Please design the upright member of a small wind turbine's mast. It joins two steel flanges whose outer faces are 1,015 mm apart. Each flange has a recess in its inner side, 52.5 mm across and 2 mm deep, with its floor 6 mm from the outer face.

Each flange is held by three M10 bolts on a 90 mm circle. Their heads and nuts reach in to 36 mm from the mast's axis, so your part and its joint must stay inside that. The power cable hangs within the mast as a loose coil 48 mm across.

In the worst gust the rotor is pushed with 500 N, 161 mm above the top flange, which makes 588 N m at the bottom one. In normal wind the push is about 360 N and varies constantly, so mind fatigue at the ends. The mast stands in rain, at -20 to +40 °C, and two people lift it. Output is 1,500 turbines a year.

The bolts limit the outside and the cable coil the inside, so the tube has to fit between them.

I use a standard 60.3 mm tube with a 5 mm wall, in S235 for welding. With a 4 mm weld leg it ends at radius 34, 2 mm inside the bolt heads. The next common size, 76 mm, would run into them. The 50.3 mm bore leaves about 1 mm around the coil.

In the gust the lower end sees 588 N m / 11,100 mm³ = 53 MPa. In normal wind it is 360 N x 1,176 mm / 11,100 mm³ = 38 MPa, over and over, so the welds matter more than the tube. A plain fillet would leave an unfused slit at the root. Both ends are therefore bevelled at 45° through 4 mm of the wall, so that the weld can go right through.

The remaining 1 mm lip, 52.3 mm across and 2 mm long, centres the tube in the flange's recess. That makes the tube 1,015 - 2 x 6 = 1,003 mm long. It is sawn, bevelled on a lathe, and zinc plated after welding.

The model, in CadQuery:

```python
"""Mast tube."""

import cadquery as cq

MAST_D, MAST_L = 60.3, 1015
MAST_WALL, MAST_BEVEL = 5, 4
MAST_BORE, MAST_LIP_D = MAST_D - 2 * MAST_WALL, MAST_D - 2 * MAST_BEVEL
FLANGE_T = 8
FLANGE_RECESS = 2
MAST_TUBE_L = MAST_L - 2 * (FLANGE_T - FLANGE_RECESS)


def bevelled_end(end, inward):
    """The corners of a tube's end at a flange, from the outside to the bore."""
    root = end + inward * FLANGE_RECESS
    return [(MAST_D / 2, root + inward * MAST_BEVEL), (MAST_LIP_D / 2, root), (MAST_LIP_D / 2, end), (MAST_BORE / 2, end)]


mast = (
    cq.Workplane("XZ")
    .polyline([*reversed(bevelled_end(0, 1)), *bevelled_end(MAST_TUBE_L, -1)])
    .close()
    .revolve(360, (0, 0, 0), (0, 1, 0))
)

result = mast
```
